A cooling spray on a firefighting robot branches off its water main, and this part is the branch. The main is a stainless pipe 88.9 mm across with a 3 mm wall and a 20.5 mm hole in its crown; heights count from that crown. A deck sheet lies at 35.5 to 38.6 mm with a 30 mm hole over the branch. Above it, at 40.5 mm, sits a solenoid valve with a female G3/4 thread 15 mm deep, which must come off with the deck in place. The branch passes 150 L/min at up to 12.5 bar and alone carries valve, riser and spray head, about 2 kg reaching 510 mm up. 100 a year.

The valve has to unscrew above the deck, so the branch brings a male G3/4 thread up through the deck's hole. It ends at 54.5 mm, 14 mm inside the valve and 1 mm short of the thread's floor. At 26.4 mm across it clears the 30 mm hole.

Pressure hardly matters to the wall; standing upright does. I keep the bore at 15 mm, which leaves about 4.5 mm of steel under the thread root, so the piece works as a post for the whole spray line. The price is a water speed of 2.5 L/s / 177 mm² = 14 m/s over a short length.

A 20 mm spigot, 4 mm long, drops into the pipe's hole and centres the part for welding, while the shoulder above rests on the crown. It is turned from 304 bar, which welds to the stainless main and does not rust in standing water.

CAD program (CadQuery, mm):

```python
"""Spray stub."""

import cadquery as cq

G34 = 26.44
PIPE_D = 88.9
MAIN_Z = 436
VALVE_Z = 521

STUB_Z = MAIN_Z + PIPE_D / 2

end = VALVE_Z + 14 - STUB_Z

result = (
    cq.Workplane("XY")
    .circle(G34 / 2)
    .extrude(end)
    .faces(">Z")
    .edges()
    .chamfer(1.5)
    .faces("<Z")
    .workplane()
    .circle(20 / 2)
    .extrude(4)
    .faces("<Z")
    .workplane()
    .hole(15)
)
```
